- Connects the hub of a clamp's hand lever to its ball knob.
- Hub: S355 steel, with a 12.1 mm socket about 2 mm deep; from its floor a pilot hole of 8 mm goes 4.3 mm deeper. The joint is permanent.
- Measured along the rod, the socket's floor is 12 mm from the lever's axis. The rod leans 15° sideways, so only 97 % of its length counts as lever.
- Knob: 40 mm ball with a steel bush M10, 18 mm deep. Its flat is 17 mm from the ball's middle.
- A hand pushes with up to 200 N at the ball. That must give at least 19 N m about the lever's axis.
- Open to weld spatter and gloves; the finish has to match the plated hub.
- 800 a year.

For 19 N m the ball's middle must be at least 99 mm from the lever's axis. With 12 mm in the hub and 17 mm in the ball, the bar has to be 70 mm or more. I make it 82 mm, which gives 21.4 N m and leaves more room for a gloved hand.

S355 welds to the hub without preheating at this size, so the rod is turned from it, welded in and nickel plated with the hub. A 7.9 mm spigot, 4 mm long, enters the pilot hole and holds the rod straight during welding.

At the hub's mouth the 12 mm bar bends with 200 N × 97 mm, about 115 MPa. The M10 stud is 14 mm long. Its relief of 7.8 mm lets the ball seat on the shoulder, and with 17 mm of lever it sees only 73 MPa.

CAD program (build123d, mm):

```python
"""Lever rod, from the shoulder that stands on the socket's floor, 12 mm from the lever's axis; z runs towards the ball."""

from build123d import *

LEVER_L = 111
LEVER_D = 12
LEVER_SEAT, LEVER_SPIGOT_D, LEVER_SPIGOT_L, BALL_FLAT, BALL_STUD = 12, 8, 4, 17, 14


def turned(outside, inside=(), about=Plane.XY):
    """A solid of revolution from (diameter, z) points, both lists running the same way."""
    inside = inside or [(0, outside[0][1]), (0, outside[-1][1])]
    points = list(dict.fromkeys((round(d / 2, 6), round(z, 6)) for d, z in [*outside, *reversed(inside)]))
    with BuildPart() as part:
        with BuildSketch(Plane(about.origin, x_dir=about.x_dir, z_dir=-about.y_dir)):
            Polygon(*points, align=None)
        revolve(axis=Axis(about.origin, about.z_dir))
    return part.part


def groove(d, z0, z1):
    add(turned([(40, z0), (40, z1)], [(d, z0), (d, z1)]), mode=Mode.SUBTRACT)


LEVER_BAR_L = LEVER_L - BALL_FLAT - LEVER_SEAT
LEVER_ROD_PROFILE = [(LEVER_SPIGOT_D - 0.9, -LEVER_SPIGOT_L), (LEVER_SPIGOT_D - 0.1, 0.4 - LEVER_SPIGOT_L), (LEVER_SPIGOT_D - 0.1, 0), (LEVER_D, 0), (LEVER_D, LEVER_BAR_L),
                     (10, LEVER_BAR_L), (10, LEVER_BAR_L + BALL_STUD - 1), (8, LEVER_BAR_L + BALL_STUD)]
BALL_RELIEF, BALL_RELIEF_W = 7.8, 3

with BuildPart() as rod:
    add(turned(LEVER_ROD_PROFILE))
    groove(BALL_RELIEF, LEVER_BAR_L, LEVER_BAR_L + BALL_RELIEF_W)

result = rod.part
```
